A lithium pack of 3.4 kg, 260 × 150 × 75 mm, stands on the floor of a sheet-metal case on a moving camera dolly, and something must hold it down when the case is carried at any angle. Double-sided foam tape bonds its underside to the floor; the heights here leave out the tape's thickness. Heights count from the underside of the case floor: the pack's top is at 76.5 mm. Two M3 threaded standoffs end at 8 mm, one on each side of the pack's 150 mm width, 87.5 mm from its centreline. The dolly may stop at up to 16 m/s² along that width. The pack must come out for replacement with a hand tool, and its plastic shell must not be cut or dented. Build rate: 120 a year.

Two standoffs on opposite sides suggest a hat-shaped strap over the pack. I cut it from 1.5 mm 5052-H32, which takes tight bends, and fold it four times with a 1.5 mm inside radius.

The crown lies on the pack's top at 76.5 mm and the feet on the standoffs at 8 mm. That leaves no room for the tape: at a usual 1 mm it lifts the pack to 77.5 mm, and the screws would then bend the feet and press the crown hard onto the shell. So two M3 washers, 0.5 mm thick each, must go between each foot and its standoff. The legs stand 1.25 mm clear of the pack on each side, so a pack slightly over size still goes in. In a hard stop they catch it: 3.4 × 16 = 54 N.

The strap is 40 mm wide, which spreads the pressure on the shell. With the case upside down the pack pulls with 33 N, half on each foot, and stresses it at the screw hole with about 13 MPa. Along the pack's 260 mm the strap has no stop: with the case on its end the same 33 N would slide the pack along under it, at one end into the back of the emergency stop after 35 mm, so there the foam tape must hold. A strip of 40 × 150 mm takes 33 / 6000 = 0.006 MPa in shear, which is little for such tape while a case is carried. Two M3 screws release the strap, and a nylon line drawn to and fro under the pack then cuts the tape without harm to the shell. The piece is tumbled, so no sharp edge meets the plastic.

The part in build123d (millimetres):

```python
"""Battery strap."""

from functools import cache
from build123d import *

SHEET, SHEET_R = 1.5, 1.5
STANDOFF = 8
BATTERY = (260, 150, 75)
STRAP_W = 40
STRAP_FOOT = 22
CLEAR = {3: 3.4, 4: 4.5, 5: 5.5, 6: 6.6, 8: 9, 10: 11}


def up(z):
    return Pos(0, 0, z)


def grid(dx, dy, z):
    return [Pos(i * dx / 2, j * dy / 2, z) for i in ((-1, 1) if dx else (0,)) for j in ((-1, 1) if dy else (0,))]


def chain(*levels):
    """Every place of the last level, in every place of those before it."""
    places = [Location()]
    for level in levels:
        places = [a * b for a in places for b in (level if isinstance(level, list) else [level])]
    return places


STRAP_HOLES = grid(0, BATTERY[1] + STRAP_FOOT + 2 * SHEET, 0)


def folded(plane, points, t, r):
    """Section of a sheet with square bends; points run along its middle."""
    line = [Vector(*p) for p in points]
    ways = [(b - a).normalized() for a, b in zip(line, line[1:])]
    normals = [Vector(-w.Y, w.X) * t / 2 for w in ways]
    shifts = [normals[0], *(a + b for a, b in zip(normals, normals[1:])), normals[-1]]
    with BuildSketch(plane) as strip:
        Polygon(*[p - s for p, s in zip(line, shifts)], *[p + s for p, s in zip(line, shifts)][::-1], align=None)
        for p, s, a, b in zip(line[1:], shifts[1:], ways, ways[1:]):
            inward = s if a.cross(b).Z > 0 else -s
            fillet(strip.vertices().sort_by_distance(p + inward)[0], r)
            fillet(strip.vertices().sort_by_distance(p - inward)[0], r + t)
    return strip.sketch


class Bore(BasePartObject):
    """A round cut from z = 0 downward: rows of (diameter, depth)."""

    def __init__(self, *rows):
        points = [(0, 0, -rows[0][1]), *[(d / 2, 0, -depth) for d, depth in rows if d], (0, 0, -rows[-1][1])]
        super().__init__(Solid.revolve(Face(Wire.make_polygon(points)), 360, Axis.Z), mode=Mode.SUBTRACT)


def plain_hole(d, depth):
    Bore((d, 0), (d, depth))


@cache
def make_battery_strap():
    side, top, foot = BATTERY[1] / 2 + SHEET + 0.5, SHEET + BATTERY[2] + SHEET / 2, STANDOFF + SHEET / 2
    half = [(side, top), (side, foot), (side + STRAP_FOOT - 4, foot)]
    with BuildPart() as strap:
        extrude(folded(Plane.YZ, [(-y, z) for y, z in half[::-1]] + half, SHEET, SHEET_R), STRAP_W / 2, both=True)
        with Locations(*chain(STRAP_HOLES, up(STANDOFF + SHEET))):
            plain_hole(CLEAR[3], SHEET)
    return strap.part


result = make_battery_strap()
```
